- Datum: the side face of a bearing's inner ring, at the two places with a nut. All lengths run from there toward the shaft's end. The ring is 15 mm in the bore and 21.4 mm across, and 0.5 mm inside it the shaft steps down to 10 mm for the wheel. At the third place the ring sits on the 10 mm shaft itself, and lies 1.5 mm farther back.
- Job: driven spur wheel in a robot's wrist. Where a nut is fitted, it also passes the nut's clamping force to that inner ring.
- Mating pinion: module 1, 20°, 17 teeth, 22 mm centres, teeth from 12 to 22 mm.
- An M8 nut bears at 22 mm.
- A fixed threaded ring, bore 25 mm, surrounds the shaft from 0 to 8 mm. At the third place a fixed bore of 22 mm does so from 0 to 10 mm. Nothing may rub on either.
- Key: 3 mm wide, top 6.2 mm from the axis. Retaining compound fills the play on the shaft, and alone holds the wheel lengthwise at the third place.
- Housing wall: 15.5 mm from the axis at the tightest place.
- Peak torque 8.3 Nm, both ways, lubricated.
- Quantity: 15,000 a year.

The centres ask for 2 x 22 - 17 = 27 teeth. That makes the wheel 29 mm across, 1 mm clear of the housing wall.

The teeth must sit 12 mm away from the bearing, with the fixed ring between. So the wheel has a hub 20 mm across and 12 mm long, which passes through the ring with 2.5 mm all round and meets the bearing. The toothed part then clears the ring's end by 4 mm. At the third place the hub clears its bore by 1 mm all round, and the toothed part clears the bore's end by 2 mm. Hub and wheel in one piece carry the nut's force straight through, without a loose spacer.

The keyway reaches 6.4 mm from the axis and leaves 3.6 mm of hub.

Peak tooth force is 8.3 / 0.0135 = 615 N, about 180 MPa at the root. The small contact area asks for hard flanks, so the wheel is 16MnCr5: turned, broached, hobbed, case-hardened, and ground in its 10.04 mm bore.

The model, in build123d:

```python
"""Small wheel. The brief's datum lies at z = -38; its lengths run toward +z."""

import math
from dataclasses import dataclass
from build123d import *

ADD = Mode.ADD
CUT = Mode.SUBTRACT
LEAD = 0.5  # default edge chamfer of a turned shape; a gear's blank takes 0.3
SLIP = 0.04
DRAFT = 1.5


def on_z(z=0, x=0, y=0):
    return Plane((x, y, z), (1, 0, 0), (0, 0, 1))


def way(frame, toward):
    return [round(v, 6) for v in (frame * Pos(toward)).position - frame.position]


def polar(r, angle):
    return r * math.cos(math.radians(angle)), r * math.sin(math.radians(angle))


def rect(u0, u1, v0, v1, r=0):
    return [(u0, v0, r), (u1, v0, r), (u1, v1, r), (u0, v1, r)]


def corners(points):
    """Each corner (u, v[, radius]) of an outline, with the directions into and out of it."""
    spots = [Vector(*p[:2]) for p in points]
    for k, p in enumerate(points):
        yield spots[k], (spots[k] - spots[k - 1]).normalized(), (spots[(k + 1) % len(spots)] - spots[k]).normalized(), p[2] if len(p) > 2 else 0


def inset(points, by):
    turn = math.copysign(1, sum(a[0] * b[1] - a[1] * b[0] for a, b in zip(points, [*points[1:], points[0]])))
    moved = []
    for at, a, b, r in corners(points):
        to = at + Vector(-a.Y - b.Y, a.X + b.X) * (turn * by / (1 + a.dot(b)))
        moved.append((to.X, to.Y, r and max(r - by * turn * math.copysign(1, a.cross(b).Z), 0.5)))
    return moved


def sketch(plane, points, smooth=False):
    """A face inside lines and corner arcs, or inside one closed spline."""
    if smooth:
        spots = [Vector(*p[:2]) for p in points]
        return plane * Face(Wire([Edge.make_spline(spots, periodic=True, parameters=list(range(len(spots) + 1)))]))
    arcs = []
    for at, a, b, r in corners(points):
        half = math.acos(max(-1, min(1, a.dot(b)))) / 2
        arcs.append((at - a * (r * math.tan(half)), at + (b - a).normalized() * (r / math.cos(half) - r), at + b * (r * math.tan(half))) if r else (at,))
    edges = []
    for arc, following in zip(arcs, [*arcs[1:], arcs[0]]):
        if len(arc) == 3:
            edges.append(Edge.make_three_point_arc(*arc))
        if (following[0] - arc[-1]).length > 1e-6:
            edges.append(Edge.make_line(arc[-1], following[0]))
    return plane * Face(Wire(edges))


def slope(height, draft=DRAFT):
    return abs(height) * math.tan(math.radians(draft))


def pad(plane, points, height, mode=ADD, draft=0, edge=0):
    """An extrusion, drafted away from its plane, with a rounded far edge."""
    if draft:
        solid = Solid.make_loft([sketch(plane, points).outer_wire(), sketch(plane.offset(height), inset(points, slope(height, draft))).outer_wire()], True)
    else:
        solid = Solid.extrude(sketch(plane, points), plane.z_dir * height)
    if edge:
        solid = solid.fillet(edge, [e for e in solid.edges() if abs(plane.to_local_coords(e @ 0.5).Z - height) < 1e-4])
    add(solid, mode=mode)


def block(x0, x1, y0, y1, z0, z1, mode=ADD, r=0):
    pad(on_z(z0), rect(x0, x1, y0, y1, r), z1 - z0, mode)


def spin(plane, profile, mode=ADD):
    """A revolve of (radius, height) points about the plane's normal."""
    revolve(sketch(Plane(plane.origin, plane.x_dir, -plane.y_dir), profile), Axis(plane.origin, plane.z_dir), mode=mode)


@dataclass
class Turned:
    """A turned shape. outer and bore read along the axis: height, diameter, height, diameter, ..., height."""
    outer: tuple
    bore: tuple = ()
    plane: Plane = None
    edge: float = LEAD

    def line(self, inside=False):
        """(radius, height) points of the outside or the bore, every open edge chamfered."""
        row, way = (self.bore, -1) if inside else (self.outer, 1)
        if not row:
            return [(0, self.outer[0]), (0, self.outer[-1])]
        heights, radii, points = row[::2], [d / 2 for d in row[1::2]], []
        for k, r in enumerate(radii):
            first, last = (min(self.edge, (r - radii[n]) * way) if 0 <= n < len(radii) else self.edge for n in (k - 1, k + 1))
            points += [(r - way * first, heights[k]), (r, heights[k] + first)] if first > 0 else [(r, heights[k])]
            points += [(r, heights[k + 1] - last), (r - way * last, heights[k + 1])] if last > 0 else [(r, heights[k + 1])]
        return [at for k, at in enumerate(points) if math.dist(at, points[k - 1]) > 1e-6]


def turn(shape):
    spin(shape.plane or Plane.XY, shape.line() + shape.line(True)[::-1])


def listed(features):
    return [one for feature in features for one in (feature if isinstance(feature, list) else [feature])]


def machine(*features):
    for feature in listed(features):
        add(feature.solids(), mode=CUT, clean=False)


@dataclass
class Gear:
    """A spur gear of 20 degrees pressure angle; key: width of the keyway and its reach from the axis."""
    module: float
    teeth: int
    z0: float
    z1: float
    bore: float
    hub: tuple = ()
    key: tuple = ()

    @property
    def backlash(self):
        return 0.08 * self.module

    @property
    def blank(self):
        row = (self.z0, self.module * (self.teeth + 2), self.z1)
        if self.hub:
            d, z = self.hub
            row = (z, d, *row) if z < self.z0 else (*row, d, z)
        return Turned(row, (row[0], self.bore, row[-1]), edge=0.3)


def cut_teeth(gear):
    pitch, angle = gear.module * gear.teeth / 2, math.radians(20)
    base, root, tip = pitch * math.cos(angle), pitch - 1.25 * gear.module, pitch + 1.2 * gear.module

    def flank(r, way):
        roll = math.acos(min(base / r, 1))
        half = (math.pi * gear.module / 2 + gear.backlash) / (2 * pitch) + math.tan(roll) - roll - math.tan(angle) + angle
        return Vector(*polar(r, way * math.degrees(half)), gear.z0)

    low = max(base, root + 0.2 * gear.module)
    edges = [Edge.make_line(flank(r, -1), flank(r, 1)) for r in (root, tip)]
    for way in (-1, 1):
        edges += [Edge.make_line(flank(root, way), flank(low, way)), Edge.make_three_point_arc(*(flank(r, way) for r in (low, pitch, tip)))]
    gap = Solid.extrude(Face(Wire(edges)), (0, 0, gear.z1 - gear.z0))
    add([Rot(0, 0, (k + 0.5) * 360 / gear.teeth) * gap for k in range(gear.teeth)], mode=CUT, clean=False)
    if gear.key:
        block(0, gear.key[1], -gear.key[0] / 2, gear.key[0] / 2, gear.blank.outer[0], gear.blank.outer[-1], CUT)


def make_gear(gear, *cuts):
    with BuildPart() as p:
        turn(gear.blank)
        machine(*cuts)
        cut_teeth(gear)
    return p.part


SMALL_WHEEL = Gear(1, 27, -26, -16, 10 + SLIP, (20, -38), (3, 6.4))

result = make_gear(SMALL_WHEEL)
```
